An 8 mm inductive switch stands under each jaw of a gripper, its face 0.5 mm below the jaw's sole and its axis 12 mm in from the jaw's outer end when closed; this trip, carried in the jaw's underside, tells it where the jaw is in its 8 mm travel. It slides in a round-roofed pocket, 8 mm wide with its centre 5 mm above the sole, on an M3 screw 6 mm above the sole whose 5.5 × 3 mm head faces the jaw's end, and a 4.6 mm spring pushes it outward against that head. The user sets it anywhere over 11 mm, nothing may touch the floor under the sole, and 1,200 a year are needed.

An inductive switch needs metal to see, and steel gives it the strongest signal. Free-cutting 11SMnPb30 suits a part this small: it is milled on the end of square bar and zinc plated.

The switch must see one short stretch only, so the cam has a nose 5 mm long that comes down to 0.5 mm above the sole, about 1 mm from the switch. The rest of its 13 mm length stays 2 mm above the sole, out of the way.

The round back follows the pocket's roof, and a width of 7.75 mm leaves 0.25 mm to slide, so the cam can't turn with its screw. The screw passes through a 3.4 mm hole. Its head sits 3.5 mm deep in the outer end, in a tail that is open at the top, and the spring bears on the plain inner end.

The height of the nose keeps it off the floor. The pocket doesn't hold the cam up, so it can drop 0.2 mm on its screw, and the side play lets it tilt and dip a corner about 0.1 mm more. A nose that ended 0.2 mm above the sole could reach about 0.1 mm below it and touch the floor; at 0.5 mm, about 0.2 mm stays clear. The nose then passes about 1 mm from the switch, still within the 1.5 mm for which a usual 8 mm switch is rated.

The model, in CadQuery:

```python
"""Switch cam. Along z; the origin is the centre of its round back, y up."""

import cadquery as cq

CLEARANCE = {3: 3.4, 4: 4.8, 6: 6.6, 10: 11}
COUNTERBORE = {3: 6, 6: 12}
CAM_SLOT_W = 8
CAM_SLOT_Z = 5
CAM_SCREW_Z = 6
CAM_TAIL_Z = 2
CAM_L, CAM_NOSE_L, CAM_TAIL_L, CAM_PLAY, CAM_LIFT = 13, 5, 3.5, 0.25, 0.5  # the lift keeps the nose off the floor when the cam drops and tilts on its screw

width = CAM_SLOT_W - CAM_PLAY
nose_h = CAM_SLOT_Z - CAM_LIFT
tail_h = CAM_SLOT_Z - CAM_TAIL_Z

cam = (
    cq.Workplane("XY")
    # round back
    .moveTo(width / 2, 0)
    .threePointArc((0, width / 2), (-width / 2, 0))
    .close()
    .extrude(CAM_L - CAM_TAIL_L)
    # nose
    .moveTo(0, -nose_h / 2)
    .rect(width, nose_h)
    .extrude(CAM_NOSE_L)
    # tail
    .moveTo(0, -tail_h / 2)
    .rect(width, tail_h)
    .extrude(CAM_L)
)

# screw hole
cam = (
    cam.copyWorkplane(cq.Workplane("XY", origin=(0, CAM_SCREW_Z - CAM_SLOT_Z, CAM_L)))
    .pushPoints([(0, 0)])
    .cboreHole(CLEARANCE[3], COUNTERBORE[3], CAM_TAIL_L)
)

result = cam
```
